Four of these pull the two end covers of an air cylinder onto its barrel, so we need 80,000 a year. Each end screws into an M10 nut that sits in the cover. Take the inner mouth of one nut as datum: the other nut's inner mouth is 161 mm away, and each nut is threaded for 33.5 mm outward from there. The outer 17 mm of that thread must stay free for the customer's mounting screw, even if a nut is run on as far as it goes.

Each rod is tightened to 7 kN and may see 10.8 kN when the cylinder is hot; 10 bar inside takes 1.3 kN of that. The barrel's surface is 7.9 mm from the rod's axis. The rods are exposed to damp workshop air.

At 80,000 a year the threads are rolled, not cut. The rod is C45 drawn wire, 9 mm thick, close to the pitch diameter of M10, so rolling raises the thread to 10 mm without turning the shank down. Zinc plating protects it from damp.

The length is 189 mm, which puts 14 mm into each nut. The thread is 15.5 mm long and acts as a limit: a nut run right on still has 33.5 - 15.5 = 18 mm free, against the 17 asked.

The thread is the weakest section, with a stress area of 58 mm². At 10.8 kN it carries 186 MPa, which drawn C45 takes with a good margin. The shank leaves 3.4 mm to the barrel. Both ends have 1 mm chamfers, so the nuts start easily.

The model, in CadQuery:

```python
"""Tie rod. z = 0 is its end inside one nut; that nut's inner mouth, the datum, is at z = 14, and the other nut's at z = 175."""

import cadquery as cq

STROKE = 100
BODY_L = 128 + STROKE  # L8 of ISO 15552 (as is BG below), between the mounting faces, where the nuts' outer ends lie
TIE_THREAD = 10
HEAD_H = 9.5
SLEEVE_L = 24
TIE_D = 9
TIE_GRIP, TIE_THREAD_L = 14, 15.5  # thread inside each nut, and rolled at each end: a nut run right on still leaves 18 for a mounting screw (BG, 17)
THREAD_LEAD = 1
TIE_L = BODY_L - 2 * (HEAD_H + SLEEVE_L - TIE_GRIP)

result = (
    cq.Workplane("XY")
    .circle(TIE_THREAD / 2)
    .extrude(TIE_THREAD_L)
    .faces(">Z")
    .workplane()
    .circle(TIE_D / 2)
    .extrude(TIE_L - 2 * TIE_THREAD_L)
    .faces(">Z")
    .workplane()
    .circle(TIE_THREAD / 2)
    .extrude(TIE_THREAD_L)
    .faces("<Z or >Z")
    .edges()
    .chamfer(THREAD_LEAD)
)
```
